- Job: the hub on which a sprung swing arm of a tracked carrier turns. 600 a year.
- Datum: the arm's middle plane, on the pivot's axis.
- Pivot: a fixed pin, 19.95 mm across, between two frame plates whose inner faces are at ±40 mm.
- Bearings: two standard flanged bushes, one in each end. They are 20 mm inside and 23 mm outside, reach 10 mm into the hub, and have a flange 30 mm across and 1.5 mm thick.
- Arm: two steel cheeks, 4 mm thick, with 32.3 mm holes. Their inner faces must stand at ±24.1 mm, and they must form one rigid arm with the hub.
- Room: within ±20 mm of the datum, another wheel passes 23.7 mm from the axis.
- Load: up to 750 N across the pin, swinging through 21°, in mud and water.

The cheeks have to become one piece with the hub, so I weld them. That rules out leaded free-cutting steel, and I turn the hub from S235.

Its ends are 32 mm across, to enter the cheeks. Between them the middle is 35 mm, which makes a shoulder at ±24.1 mm for each cheek to stand against, so the hub itself sets their distance. The passing wheel still clears it by 6.2 mm.

The bore is 23 mm right through. It is reamed after welding, because the heat distorts it, and one pass lines up both bush seats. The wall at the ends is 4.5 mm.

A length of 76.4 mm plus two flanges makes 79.4 mm. That leaves 0.6 mm of end play between the frame plates.

Each bush carries 375 N on 20 × 10 mm, the length that the hub backs, or 1.9 MPa.

CAD program (FreeCAD, mm):

```python
"""Arm boss."""

import FreeCAD as App
import Part
from FreeCAD import Vector

GUIDE_W = 40
SPACER_L = 4
ARM_V = GUIDE_W / 2 + SPACER_L
FORK_V = ARM_V + 0.1  # from the middle plane to each cheek's inner face
BOSS_D, BOSS_MID, BOSS_BORE, BOSS_L = 32, 35, 23, 76.4


def contour(start, steps, edge=0.5, inside=False):
    """(r, z) along a turned surface from z = start through steps (diameter, end, and a chamfer if it has its own), its outside corners chamfered."""
    way = -1 if inside else 1
    sizes = [None, *(d for d, *_ in steps), None]
    points = []
    for before, (d, end, *own), after in zip(sizes, steps, sizes[2:]):
        size = own[0] if own else edge
        for z, ahead, beside in ((start, 1, before), (end, -1, after)):
            if beside is not None and way * (d - beside) < 3 * size:
                points.append((d / 2, z))
            else:
                points += [(d / 2 - way * size, z), (d / 2, z + ahead * size)][::ahead]
        start = end
    return points


def turned(outside, bore):
    """Half the section of a turned piece about z, from its outer and inner contours."""
    points = [Vector(r, 0, z) for r, z in outside + bore[::-1]]
    return Part.Face(Part.makePolygon(points + points[:1]))


ARM_BOSS = contour(-BOSS_L / 2, [(BOSS_D, -FORK_V), (BOSS_MID, FORK_V), (BOSS_D, BOSS_L / 2)]), contour(-BOSS_L / 2, [(BOSS_BORE, BOSS_L / 2)], inside=True)

result = turned(*ARM_BOSS).revolve(Vector(0, 0, 0), Vector(0, 0, 1), 360)
Part.show(result)
```
